Two swinging arms on a gym are tied together by crossed wire ropes so that they move as mirror images. One end of each rope is anchored on a steel disc that turns with the arm; this is the anchor.

- Rope: 6 mm, delivered with its end fitting already swaged on. The fitting has a shank 10 mm in diameter and 10 mm long, then a head 16 mm in diameter.
- The rope runs parallel to the disc, its centreline 12.5 mm above the disc's face, beside a guide strip 25 mm high.
- Pull: up to 3.3 kN along the rope, always in the same direction.
- Rope and fitting must go in and come out without tools on the fitting, from the side away from the disc.
- Two per machine, 2,000 a year.

Since the fitting can't pass through a closed hole, the lug has a keyhole: an 11 mm hole for the 10 mm shank, open to the top through an 8 mm slot. The 6 mm rope drops through the slot, the shank is drawn into the hole, and there it is too thick to come back out. The rope's pull keeps it seated.

The lug is 28 x 25 mm, laser cut from 10 mm mild steel and welded on edge to the disc. Its height matches the guide strip, with the hole in the middle at 12.5 mm. Ten millimetres is also the shank's length, so the head bears on the back face.

The pull bends the foot with 3,300 N x 12.5 mm = 41 N m. The 2 mm corner radii leave 24 x 10 mm of it standing on the disc (400 mm³), which makes 103 MPa, well under S235's yield.

The part in FreeCAD (millimetres):

```python
"""Link lug. The link cable drops through the slot; its button's shank, too thick for the slot, is then drawn into the hole.

The origin is on the hole's axis: the disc's face lies at y = -12.5, and the slot opens toward +y, away from the disc."""

import FreeCAD as App
import Part
from FreeCAD import Vector

M10 = 11
THICK_T = 10
DRUM_W = 25
LINK_ROPE = 6
LINK_LUG_L = 28

slot = Part.makeBox(LINK_ROPE + 2, DRUM_W, THICK_T, Vector(-(LINK_ROPE + 2) / 2, 0, 0))

# The cylinder's seam is turned to +y, where the slot removes it
hole = Part.makeCylinder(M10 / 2, THICK_T)
hole.rotate(Vector(0, 0, 0), Vector(0, 0, 1), 90)

lug = Part.makeBox(LINK_LUG_L, DRUM_W, THICK_T, Vector(-LINK_LUG_L / 2, -DRUM_W / 2, 0))
upright = [e for e in lug.Edges if e.BoundBox.ZLength > THICK_T / 2]
lug = lug.makeFillet(2, upright)

result = lug.cut(hole).cut(slot)
Part.show(result)
```
